- Hangs a height radar under a level cross tube between a drone's rear legs, looking straight down.
- Datum: the tube's axis, which is y; z up; origin at mid-length.
- Tube: 22 mm across. Two 4.2 mm thread-forming screws enter it from above at y = ±32.
- Radar: 96 x 84 mm (x by y), flat back, 150 g. Its four 3.5 mm thread-forming screws come from below at x = ±41, y = ±35. Its back must not touch the tube.
- Load: 10 g of shock, about 15 N.
- Mud, spray and fertiliser from below.
- 2,000 a year.

With only 15 N to carry, stiffness and a level seat matter more than strength. Glass-filled nylon gives both, doesn't corrode, and can be injection moulded in one piece with its screw bosses.

The part is a 3 mm flange the size of the radar, with a 3 mm hood over the tube. The hood is open below, so the saddle drops on from above, and the two tube screws keep it from turning. The flange's underside lies 11.3 mm below the axis, so the radar's back clears the tube by 0.3 mm.

Three ribs, 2 mm thick, run from flange to hood and keep the wide flange flat. The radar screws bite in 8 mm bosses with 2.8 mm holes. The tube screws pass 4.5 mm holes through flat pads on the hood's crown. All holes run along z, so the mould needs no slides.

CAD program (build123d, mm):

```python
"""Radar saddle. Lies over the crossbar (the y axis); the ground radar hangs under it."""

import math
from build123d import *

SKID_D = 22
RADAR_W = 96
RADAR_H = 84
RADAR_SCREW = (41, 35)
DRAFT = 1
PILOT = {2.9: 2.3, 3.5: 2.8, 4.2: 3.3}  # for thread-forming screws
Z = Vector(0, 0, 1)
SIDES = (-1, 1)


def tan(angle):
    return math.tan(math.radians(angle))


def corners(x, y):
    return [(i * x, j * y) for i in SIDES for j in SIDES]


def rect(length, width, x=0, y=0):
    return [(x + i * length / 2, y + j * width / 2) for i, j in ((-1, -1), (1, -1), (1, 1), (-1, 1))]


def outline(points, r=0, inset=0, z=0):
    """A closed sketch through points (x, y) or (x, y, corner radius), drawn inward by inset."""
    if sum(a[0] * b[1] - a[1] * b[0] for a, b in zip(points, points[1:] + points[:1])) < 0:
        points = points[::-1]
    spots, turns = [Vector(p[0], p[1], z) for p in points], []
    for k, spot in enumerate(spots):
        a, b = (spot - spots[k - 1]).normalized(), (spots[(k + 1) % len(spots)] - spot).normalized()
        angle = math.atan2(a.cross(b).Z, a.dot(b))
        corner = spot + Z.cross(a + b) * (inset / (1 + a.dot(b)))
        radius = points[k][2] if len(points[k]) > 2 else r
        if radius:
            radius = max(radius - inset * math.copysign(1, angle), 0.3)
            reach = radius * math.tan(abs(angle) / 2)
            turns.append((corner - a * reach, corner + (b - a).normalized() * radius * (1 / math.cos(angle / 2) - 1), corner + b * reach))
        else:
            turns.append((corner,))
    edges = []
    for turn, following in zip(turns, turns[1:] + turns[:1]):
        if len(turn) == 3:
            edges.append(Edge.make_three_point_arc(*turn))
        if (following[0] - turn[-1]).length > 1e-5:
            edges.append(Edge.make_line(turn[-1], following[0]))
    return Wire(edges)


def prism(points, z0, z1, r=0, draft=0, inset=0, on=Plane.XY):
    """An outline extruded from z0 to z1; with draft it narrows on the way."""
    if not draft:
        return on * Solid.extrude(Face(outline(points, r, inset, z0)), (0, 0, z1 - z0))
    return on * Solid.make_loft([outline(points, r, inset, z0), outline(points, r, inset + abs(z1 - z0) * tan(draft), z1)], ruled=True)


def peg(at, d, length, along=Z, draft=0):
    """A round boss or hole that starts at a point; with draft it narrows on the way."""
    start = Plane(at, z_dir=along)
    return Solid.make_cone(d / 2, d / 2 - length * tan(draft), length, start) if draft else Solid.make_cylinder(d / 2, length, start)


def cut(*solids):
    add(list(solids), mode=Mode.SUBTRACT)


ALONG_Y = Plane.XZ  # sketch (x, z), extruded along -y
SADDLE_SCREW_Y = 32
SADDLE_DROP = SKID_D / 2 + 0.3


def saddle_hood(r, low, half_length=45):
    return prism([(-r - 0.3, low), (r + 0.3, low), (r, r, r - 0.01), (-r, r, r - 0.01)], -half_length, half_length, on=ALONG_Y)


half, foot = SKID_D / 2, -SADDLE_DROP
with BuildPart() as saddle:
    add(prism(rect(RADAR_W, RADAR_H), foot, foot + 3, 7))
    add(saddle_hood(half + 3, foot + 1) & prism(rect(60, RADAR_H - 1), foot, half + 4, 0, DRAFT))
    for x, y in corners(*RADAR_SCREW):
        add(peg((x, y, foot + 1), 8, 7, Z, DRAFT))
        cut(peg((x, y, foot), PILOT[3.5], 8))
    for y in (-22, 0, 22):
        add(prism(rect(80, 2, 0, y), foot + 1, half, 0, 0.6) & prism([(-38, foot + 2), (38, foot + 2), (8, half - 1), (-8, half - 1)], -45, 45, on=ALONG_Y))
    add([peg((0, side * SADDLE_SCREW_Y, half - 2), 10, 5, Z, DRAFT) for side in SIDES])
    cut(saddle_hood(half, foot - 1), *(peg((0, side * SADDLE_SCREW_Y, 0), 4.5, half + 3) for side in SIDES))

result = saddle.part
```
